- Anchors one rear wing bolt of a drone to the fuselage's sheet-metal keel.
- Datum: the corner between the keel's vertical web and the flange above it, at the bolt; x along the fuselage, y away from the web, z up.
- Web and flange are 1 mm aluminium, with a 2 mm radius in the corner.
- An M8 bolt comes down through the flange at x = 0, y = 12 and reaches 15 mm below its underside.
- The block is held from the other side of the web, 9 mm below the flange's underside.
- The hull's skin is 36 mm from the web. On one side a hose grommet, 16 mm across, sits in the web 31 mm aft of the bolt.
- Allow for 520 N of upward pull from the wing at 3.8 g, an estimate, on a line 24 mm forward of the bolt.
- The wing comes off for repairs only.
- 120 a year.

A nut under a 1 mm flange would bend it, so the pull must go into the web. A milled block of anodised 6061-T6 does this, with the M8 thread cut right through its 14 mm height, 1.75 diameters.

The load's offset matters more than its size: 520 N × 24 mm is 12.5 N m, which tries to tip the block along the keel. Two M4 screws 26 mm apart resist it. The worse one takes 480 + 260 = 740 N, or 185 MPa in bearing on the 1 mm web. Screws only 14 mm apart, close beside the bolt, would raise that to 288 MPa. This spacing makes the block 36 mm long.

Width is 20 mm, which leaves 4 mm of metal outside the M8 thread. The M4 threads are 11 mm deep and pass beside the bolt. A 2.5 mm chamfer clears the bend in the corner, so the block sits flat on both web and flange.

CAD program (build123d, mm):

```python
"""Nut block."""

from build123d import *

PITCH = {3: 0.5, 4: 0.7, 5: 0.8, 6: 1, 8: 1.25, 12: 1}
MOUNT_Y = 124
RIM = 560
KEEL = 1
KEEL_HALF = 112
NUT_BLOCK, NUT_BLOCK_Z = (20, 14), 550  # width and height
REAR_NUT = (36, (-13, 13), 4, 11)
DOWN = (0, 0, -1)
PORT = (0, 1, 0)


def slab(xs, ys, zs, mode=Mode.ADD):
    """A block between two values on each axis, as a feature of the part being built."""
    (x0, x1), (y0, y1), (z0, z1) = sorted(xs), sorted(ys), sorted(zs)
    add(Solid.make_box(x1 - x0, y1 - y0, z1 - z0, Plane((x0, y0, z0))), mode=mode)


def rod(d, start, axis, length, mode=Mode.ADD):
    """A cylinder from start along axis, as a feature of the part being built."""
    add(Solid.make_cylinder(d / 2, length, Plane(origin=start, z_dir=axis)), mode=mode)


def bore(d, start, axis, length):
    rod(d, start, axis, length, Mode.SUBTRACT)


def both(half):
    return -half, half


NUT_BLOCK_CHAMFER = 2.5
NUT_BLOCK_SCREW_Z = NUT_BLOCK_Z - RIM + KEEL


def make_nut_block(length, screws, d, thread):
    """It takes a wing bolt under the keel's flange; the origin is the corner of web and flange."""
    width, height = NUT_BLOCK
    with BuildPart() as block:
        slab(both(length / 2), (0, width), (-height, 0))
        chamfer(block.edges().filter_by(Axis.X).group_by(Axis.Z)[-1].sort_by(Axis.Y)[0], NUT_BLOCK_CHAMFER)
        bore(8, (0, MOUNT_Y - KEEL_HALF, 0), DOWN, height)
        for x in screws:
            bore(d, (x, 0, NUT_BLOCK_SCREW_Z), PORT, thread)
            bore(d - PITCH[d], (x, 0, NUT_BLOCK_SCREW_Z), PORT, thread + 3)
    return block.part


result = make_nut_block(*REAR_NUT)
```
